Design the lid of a feed hopper on an open raft, 25 a year. The hopper is 212 mm by 210 mm outside, and the lid rests on its rim. On one of the 212 mm sides a hinge has its axis 111.5 mm from the hopper's middle and 3 mm below the rim; its flap is welded under the lid, and its fixed leaf stands upright on the wall, 5 mm inside the axis. A 30 N magnet inside the opposite rim holds the lid shut. It must keep rain out, open with one wet hand, and stay open by itself while a sack is emptied and the raft rocks.

Rain and stiffness ask for the same thing, a turned-down edge. The lid is laser-cut from 1.5 mm DC01 and folded down 16 mm on the three sides away from the hinge, with 3 mm of clearance to the hopper, so it drops on without rubbing.

To open it against the magnet, the skirt opposite the hinge is folded out again into a 22 mm lip. The magnet sits about 209 mm from the hinge and the lip about 230 mm, so 30 N takes roughly 27 N of lift, besides the lid's own weight. The lip's corners are rounded to 6 mm.

The top runs on 23 mm beyond the hinge axis. As the lid swings back this tail meets the fixed leaf and stops it at 110°, where its own weight holds it open. No stay or chain is needed.

All folds have a 2 mm inner radius. The cut edges must be deburred before painting.

The part in FreeCAD (millimetres):

```python
"""Hopper lid. It is lifted by the lip on its port skirt. Its tail, beyond the hinge, stops it a little past upright."""

import math
import FreeCAD as App
import Part
from FreeCAD import Vector

STARBOARD = Vector(0, 1, 0)


def sin(angle):
    return math.sin(math.radians(angle))


def cos(angle):
    return math.cos(math.radians(angle))


GAUGE_18 = 1.21
GAUGE_16 = 1.52
GAUGE_14 = 1.9
GAUGE_11 = 3.04
BEND = {GAUGE_18: 1.6, GAUGE_16: 2, GAUGE_14: 2, GAUGE_11: 4}  # inner radius for each thickness
HOPPER_L = 212
HOPPER_W = 210
LID_T = GAUGE_16
LID_DROP = 16
LID_PLAY = 3
LID_ANGLE = 110
HINGE_T = 1.5
HINGE_D = 6
HINGE_OFF = 6.5
LID_LIP, LID_LIP_R = 22, 6
LID_TAIL = (HINGE_OFF - HINGE_T + HINGE_D / 2 * sin(LID_ANGLE)) / -cos(LID_ANGLE)


def rounded(p, a, b, radius):
    """The start, middle and end of the arc that rounds corner p, where way a turns into way b."""
    reach = radius * a.cross(b).Length / (1 + a.dot(b))
    depth = radius * (math.sqrt(2 / (1 + a.dot(b))) - 1)
    return p - a * reach, p + (b - a).normalize() * depth, p + b * reach


def bent(normal, t, *points):
    """The section of a strip that lies to the left of the points, seen against the normal, and is bent at each corner."""
    radius, face = BEND[t], list(points)
    ways = [(b - a).normalize() for a, b in zip(face, face[1:])]
    turns = list(zip([ways[0]] + ways, ways + [ways[-1]]))
    back = [p + normal.cross(a + b) * (t / (1 + a.dot(b))) for p, (a, b) in zip(face, turns)]
    edges = [Part.LineSegment(face[0], back[0]).toShape(), Part.LineSegment(face[-1], back[-1]).toShape()]
    for side, inner_turn in ((face, -1), (back, 1)):
        ends = [side[0]]
        for p, (a, b) in list(zip(side, turns))[1:-1]:
            inner = a.cross(b).dot(normal) * inner_turn > 0
            start, middle, end = rounded(p, a, b, radius if inner else radius + t)
            edges.append(Part.Arc(start, middle, end).toShape())
            ends += [start, end]
        ends.append(side[-1])
        edges += [Part.LineSegment(p, q).toShape() for p, q in zip(ends[::2], ends[1::2])]
    return Part.Face(Part.Wire(Part.sortEdges(edges)[0]))


t, x, y = LID_T, HOPPER_L / 2 + LID_PLAY, HOPPER_W / 2 + LID_PLAY
corner, hinge = BEND[t] + 0.5, HOPPER_W / 2 + HINGE_OFF

end = corner - x
lid = bent(
    Vector(1, 0, 0),
    t,
    Vector(end, -y - LID_LIP, -LID_DROP),
    Vector(end, -y, -LID_DROP),
    Vector(end, -y, 0),
    Vector(end, hinge + LID_TAIL, 0),
).extrude(Vector(2 * (x - corner), 0, 0))

# the two short upright edges at the tip of the lip
lip_corners = [e for e in lid.Edges if abs(e.CenterOfMass.y + y + LID_LIP) < 0.01 and e.Length < 2 * t]
lid = lid.makeFillet(LID_LIP_R, lip_corners)

port = corner - y
skirts = bent(
    -STARBOARD,
    t,
    Vector(-x, port, -LID_DROP),
    Vector(-x, port, 0),
    Vector(x, port, 0),
    Vector(x, port, -LID_DROP),
).extrude(STARBOARD * (y - corner + HOPPER_W / 2))

result = lid.fuse(skirts).removeSplitter()
Part.show(result)
```
